Design the optical face of a reusable absorbance cell. Each cell has one at the front and one at the rear, so 40,000 a year.

It closes a U-shaped frame of borosilicate 3.3, 10 mm deep. Measured from the middle of the underside, the frame is 12.5 mm wide and 45 mm tall, with R1.7 lower corners and 0.4 mm bevels on the upper ones. Its opening is 9.5 mm wide and runs from 1.5 mm up to the open rim, leaving a flat land 1.5 mm wide. A 0.2 mm, 45° bevel round the inside of the rim must run on across this part.

The finished cell measures 12.5 mm along the beam. The beam is 6 mm wide and 8 mm high, centred 8.5 to 20 mm up, from 340 to 1000 nm. A holder spring may press 5 N on the face. Solvents and dilute acids wet the inside at up to 80 °C, and the outside is wiped daily.

Two of these and the 10 mm frame must make 12.5 mm, so the plate is 1.25 mm thick. Taking a 10 mm high strip across the 9.5 mm opening, the spring gives 5 x 9.5 / 4 = 11.9 N·mm and 4.6 MPa, under the 7 MPa I allow for annealed glass.

The material is low-iron borosilicate 3.3. It is clear in the near ultraviolet, resists the samples, and matches the frame so that the two can be fused without glue and cool alike.

A plain flat plate suits cutting from sheet and polishing both sides in batches. The outline follows the frame, so the edges finish flush.

Only the outer face has a 0.4 mm bevel all round, against chips from the holder and from wiping. It leaves 11.7 mm of flat width, more than the opening. The bonded face keeps its full edge, so the seam uses the whole land; only the 0.2 mm mouth bevel cuts into it, at the rim.

The model, in build123d:

```python
"""Window. A polished plate: the bonded face on z = 0, the outer face bevelled."""

from build123d import *

SIDE = 12.5  # standard cuvette: goes into a cuvette holder of 12.65 to 13
HEIGHT = 45  # standard cuvette: clear at beam heights of 8.5, 15 and 20
PATH = 10  # light path, land to land of the frame: polished to +-0.01
WALL = 1.5  # sides and floor
WINDOW_T = (SIDE - PATH) / 2
INSIDE_W = SIDE - 2 * WALL  # sized by the mandrel to +-0.1
FOOT_R = 1.7  # lower corners, outside: the lidded cell stands at 10 degrees on the flat between them
BEVEL = 0.4  # against chipping, round the rim and the windows
MOUTH_BEVEL = 0.2  # round the inside of the rim, where pipette and lid strike


def cell_outline():
    """The outline that frame and windows share, standing on y = 0."""
    with BuildSketch() as outline:
        Rectangle(SIDE, HEIGHT, align=(Align.CENTER, Align.MIN))
        fillet(outline.vertices().group_by(Axis.Y)[0], FOOT_R)
        chamfer(outline.vertices().group_by(Axis.Y)[-1], BEVEL)
    return outline.sketch


def mouth_bevel(middle):
    """What the bevel takes off the inside of the rim, round a mouth that has its middle on z = middle."""
    with BuildSketch(Plane.XZ.offset(-HEIGHT)) as mouth:
        with Locations((0, middle)):
            Rectangle(INSIDE_W + 2 * MOUTH_BEVEL, PATH + 2 * MOUTH_BEVEL)
    return extrude(mouth.sketch, amount=MOUTH_BEVEL, taper=45, mode=Mode.PRIVATE)


with BuildPart() as window:
    with BuildSketch():
        add(cell_outline())
    extrude(amount=WINDOW_T)
    chamfer(window.edges().group_by(Axis.Z)[-1], BEVEL)
    add(mouth_bevel(-PATH / 2), mode=Mode.SUBTRACT)

result = window.part
```
